A slot 11.4 mm wide runs along the top of a linear axis and must stay closed to IP40 while a carriage travels through it. The closing band stands still; the carriage lifts it in passing.

Heights are above its bed, lengths from the carriage's middle:
- The bed is 17.6 mm wide. Two magnetic strips, 2 mm wide, lie in it with their middles 7.7 mm either side of centre.
- Two ramps, 15 to 19.5 mm out, lift the band; at 15 mm their tops are 2.8 mm high. The carriage between them also reaches 2.8 mm, and a roof lies at 4.5 mm.
- Shoes press it down again 25.3 mm out, at 0.9 mm.
- From 20 mm out, walls on the carriage, 16.5 mm apart, guide the lifted band's edges.
- The body is 293.5 mm long. Clamps at its ends have slits 1.1 mm high, cut with a 100 mm saw, that run 1.5 mm past each end in the middle but only 0.86 mm at 8 mm from centre.
- Carriage speed 0.6 m/s, over 5,000 km.
- Show it with the carriage 106.5 mm from the drive end.
- 6,000 a year.

The band bends every time the carriage passes, so its thickness settles its life. At 0.1 mm, with no bend tighter than R55, the stress is 190,000 x 0.1 / (2 x 55) = 173 MPa, modest for hard-rolled 301. At 0.2 mm it would double.

The wave is one crest of R100 between two troughs of R55. It rises 4.0 mm, which clears the carriage's middle by about 1.2 mm and stays just under the roof. It uses up 0.6 mm of length, so the flat blank is about 294.6 mm long.

A width of 16 mm covers the slot by 2.3 mm a side and lies some 1.3 mm over each magnetic strip, which needs a magnetic steel. In its bed it has 0.8 mm of play a side, but between the carriage's guiding walls only 0.25 mm, so it can't be made much wider. Each end goes 0.25 mm past the body into its slit, which leaves 0.6 mm at the band's corners for the length to vary.

There is nothing to form: the part is sheared to length from slit coil with rounded edges, and leaves the press flat.

CAD program (FreeCAD, mm):

```python
"""Cover strip. A flat band, drawn as the carriage lifts it; y = 0 is the middle of the wave, z = 0 its bed."""

import math
import FreeCAD as App
import Part
from FreeCAD import Vector

STROKE = 200
PROFILE_L = STROKE + 93.5
DRIVE_CAP_T = 10.5
TRAVELLED = 51  # the carriage's distance from the start of its stroke, at the drive end
OVERRUN = 0.5  # from each end of the stroke to its buffer
FIXED_W = 7
FIXED_Y = 0
RETAINER_L = 5
COLLAR_PROUD = 5
COLLAR_L = COLLAR_PROUD + FIXED_Y + FIXED_W + RETAINER_L
NUT_L = 20
BODY_FRONT = 27.5
NUT_Y = -BODY_FRONT - NUT_L  # the nut's front face, which meets the near buffer
STRIP_W, STRIP_T, STRIP_TUCK = 16, 0.1, 0.25  # rolled full hard
CREST_R, TROUGH_R, WAVE_ANGLE = 100, 55, 13  # the wave is one crest between two troughs
WAVE_RUN = (CREST_R + TROUGH_R) * math.sin(math.radians(WAVE_ANGLE))
BUFFER_T = 6
FAR_Y = DRIVE_CAP_T + PROFILE_L
RETAINER_Y = COLLAR_L - COLLAR_PROUD
HOME_Y = RETAINER_Y + BUFFER_T + OVERRUN - NUT_Y
CARRIAGE_Y = HOME_Y + TRAVELLED
STRIP_FRONT, STRIP_BACK = DRIVE_CAP_T - STRIP_TUCK - CARRIAGE_Y, FAR_Y + STRIP_TUCK - CARRIAGE_Y


def point(y, z):
    return Vector(-STRIP_W / 2, y, z)


def face_line(lift):
    trough, crest = TROUGH_R + STRIP_T / 2 - lift, CREST_R - STRIP_T / 2 + lift
    angle = math.radians(WAVE_ANGLE)
    mid_y = WAVE_RUN - trough * math.sin(angle / 2)
    mid_z = lift + trough * (1 - math.cos(angle / 2))
    join_y = WAVE_RUN - trough * math.sin(angle)
    join_z = lift + trough * (1 - math.cos(angle))
    top_z = lift + (trough + crest) * (1 - math.cos(angle))
    curves = [
        Part.LineSegment(point(STRIP_FRONT, lift), point(-WAVE_RUN, lift)),
        Part.Arc(point(-WAVE_RUN, lift), point(-mid_y, mid_z), point(-join_y, join_z)),
        Part.Arc(point(-join_y, join_z), point(0, top_z), point(join_y, join_z)),
        Part.Arc(point(join_y, join_z), point(mid_y, mid_z), point(WAVE_RUN, lift)),
        Part.LineSegment(point(WAVE_RUN, lift), point(STRIP_BACK, lift)),
    ]
    return [curve.toShape() for curve in curves]


under, over = face_line(0), face_line(STRIP_T)
ends = [Part.makeLine(point(end, 0), point(end, STRIP_T)) for end in (STRIP_FRONT, STRIP_BACK)]
profile = Part.Wire(Part.sortEdges(under + over + ends)[0])
strip = Part.Face(profile).extrude(Vector(STRIP_W, 0, 0))

result = strip
Part.show(result)
```
